On top of a diving drone's dome, of 61 mm radius about the centre of its rim, a wet or gloved hand must turn the arming switch through 90° and see whether it is off. The switch's 6 mm D spindle, 4.5 mm over the flat, stands on the dome's axis from 53 to 59 mm above the rim, in a round recess 41.6 mm across whose floor lies at 53.2 mm; a mark on the dome at 45° shows the off position, in which the spindle's flat faces 0°, the model's +x. Propeller tips pass 110 mm from the axis, so the hand should stay close to the middle. We need 20 a year.

The recess sits in the crown of a sphere, so the dial simply completes it: 40 mm across, with its top on the same 61 mm radius. It clears the recess by 0.8 mm all round and underneath, so that paint and printing errors don't make it rub.

Four pegs of 5 mm stand on a 15 mm radius, about 3.4 mm proud at their centres. Finger and thumb turn the dial by them, and the hand stays over the middle. A groove 1 mm wide and 0.6 mm deep meets the dome's mark when the switch is off.

The D-shaped socket has 0.3 mm of play for the printer and takes the upper 5 mm of the spindle, which leaves 2 mm of dial above it. The flat carries the torque, and glue only keeps the dial on. Printed PA12, painted like the dome, gives pegs, curve and socket in one piece without tooling.

The model, in FreeCAD:

```python
"""Arming switch dial. The crown of the dome, about the centre of the dome's rim; finger and thumb turn it by its pegs."""

import math
import FreeCAD as App
import Part
from FreeCAD import Vector

ARMS = 4
LEAD_IN = 0.5
PRINT_STRAY = 0.3  # of a face that stays as printed
WALL = 3
DOME_R = 61
PEG_D = 5
DIAL_PEGS = (15, 0, 62.5)
DIAL_D = 40
DIAL_Z = 54
TICK_W, TICK_DEPTH, TICK_L, TICK_ANGLE = 1, 0.6, 6, 45  # the dial's tick meets the dome's mark when the switch is off
SWITCH_Z = 47
SPINDLE_D = 6
SPINDLE_FLAT = 4.5
SPINDLE_L = 6
FITTING_H = 6


def dome_pegs(r, first, top):
    bottom = math.sqrt((DOME_R - WALL / 2) ** 2 - (r + PEG_D / 2) ** 2)
    peg = Part.makeCylinder(PEG_D / 2, top - bottom, Vector(r, 0, bottom))
    peg = peg.makeFillet(1.5, [e for e in peg.Edges if e.CenterOfMass.z > top - 0.01])
    return [peg.rotated(Vector(0, 0, 0), Vector(0, 0, 1), first + i * 360 / ARMS) for i in range(ARMS)]


def dome_tick(r):
    """A radial groove in the dome, from the radius r outward."""
    tick = Part.makeBox(TICK_L, TICK_W, DOME_R, Vector(r, -TICK_W / 2, 0))
    tick = tick.rotated(Vector(0, 0, 0), Vector(0, 0, 1), TICK_ANGLE)
    return tick.cut(Part.makeSphere(DOME_R - TICK_DEPTH))


def spindle_section(play, z):
    r = (SPINDLE_D + play) / 2
    x = SPINDLE_FLAT - SPINDLE_D / 2 + play / 2
    y = math.sqrt(r ** 2 - x ** 2)
    arc = Part.Arc(Vector(x, y, z), Vector(-r, 0, z), Vector(x, -y, z))
    flat = Part.LineSegment(Vector(x, -y, z), Vector(x, y, z))
    return Part.Face(Part.Wire([arc.toShape(), flat.toShape()]))


pegs, tick = dome_pegs(*DIAL_PEGS), dome_tick(DIAL_D / 2 - TICK_L + TICK_W)
dial = Part.makeSphere(DOME_R).common(Part.makeCylinder(DIAL_D / 2, DOME_R, Vector(0, 0, DIAL_Z)))
dial = dial.makeChamfer(LEAD_IN, [e for e in dial.Edges if e.CenterOfMass.z < DIAL_Z + 0.01])
dial = dial.multiFuse(pegs).removeSplitter()
dial = dial.cut(tick)
dial = dial.cut(spindle_section(PRINT_STRAY, SWITCH_Z + FITTING_H).extrude(Vector(0, 0, SPINDLE_L)))
spindle_rim = [e for e in dial.Edges if e.CenterOfMass.z < DIAL_Z + 0.01 and e.BoundBox.XMax < SPINDLE_D]
dial = dial.makeChamfer(LEAD_IN, spindle_rim)

result = dial
Part.show(result)
```
